- In a servo motor's aluminium rear bracket, this piece gives a ball bearing a seat that keeps its size when hot.
- Datum: the bearing's front face, z = 0, positive rearward; mm.
- Bearing: 52 outside, 15 wide. It must slide along the axis as the shaft grows, without rattling.
- Wave washer behind it: 51.6 outside, 43.5 inside, 2.4 high at its 100 N working load.
- Bracket: bore 58 H6, open at the front, with a shoulder at z = 19 that is open to 48.
- Load: 1,830 N radial, turning shaft, up to 2,500 rpm.
- Bracket temperature: 20 to 105 °C.
- 6,000 a year.

At 105 °C an aluminium bore of 52 would outgrow the bearing by 0.05, and the outer ring could start to turn. C45 steel expands with the ring, so the liner is turned from steel tube.

Its outside is 58.14 h6, which in the H6 bore is a press fit of 0.10 to 0.14. The hot bracket gives up 0.06 of that, so at least 0.04 still grips. At 58.1 h6 the smallest liner in the largest bore would have next to no grip left and could turn in the aluminium. The wall is 3.

Pressing in squeezes the bore, so it is finished afterwards, to 52.01 to 52.03. That is loose enough to slide and close enough to guide.

The bore is 17.4 deep: 15 for the bearing and 2.4 for the washer at its working height. A lip 1.6 thick and open to 44 backs the washer over nearly its whole width. Chamfers lead the liner into the bracket and the bearing into the liner.

The model, in FreeCAD:

```python
"""Rear liner."""

import FreeCAD as App
import Part
from FreeCAD import Vector

REAR_LINER_GRIP = 0.14  # the most, at h6 in the H6 bore; at least 0.04 is left at 105 C
LINER_SET = (0.01, 0.02)  # bores over size: first the motor's front liner, H6, then this one, G6; each is bored once it is in its bracket
REAR_BEARING = (25, 52, 15)
REAR_BEARING_Z = 123
WAVE = (51.6, 43.5, 0.6, 2.4)  # outside, inside, sheet, working height; free, it stands 3.9
REAR_LINER_D = 58
REAR_LINER_LIP = 44
REAR_LINER_END = 142


def section(*points):
    """A half section (radius, z), to be revolved about z."""
    corners = [Vector(r, 0, z) for r, z in points]
    return Part.Face(Part.makePolygon(corners + corners[:1]))


REAR_LINER_L = REAR_LINER_END - REAR_BEARING_Z
REAR_LINER_BORE = REAR_BEARING[1] + LINER_SET[1]
REAR_LINER_INSIDE = [(REAR_LINER_BORE / 2 + 0.5, 0), (REAR_LINER_BORE / 2, 0.5),
                     (REAR_LINER_BORE / 2, REAR_BEARING[2] + WAVE[3]),
                     (REAR_LINER_LIP / 2, REAR_BEARING[2] + WAVE[3]), (REAR_LINER_LIP / 2, REAR_LINER_L)]

outer = (REAR_LINER_D + REAR_LINER_GRIP) / 2
liner = section(*REAR_LINER_INSIDE,
                (outer - 0.5, REAR_LINER_L), (outer, REAR_LINER_L - 0.5),
                (outer, 0.3), (outer - 0.3, 0)).revolve(Vector(0, 0, 0), Vector(0, 0, 1), 360)

result = liner
Part.show(result)
```
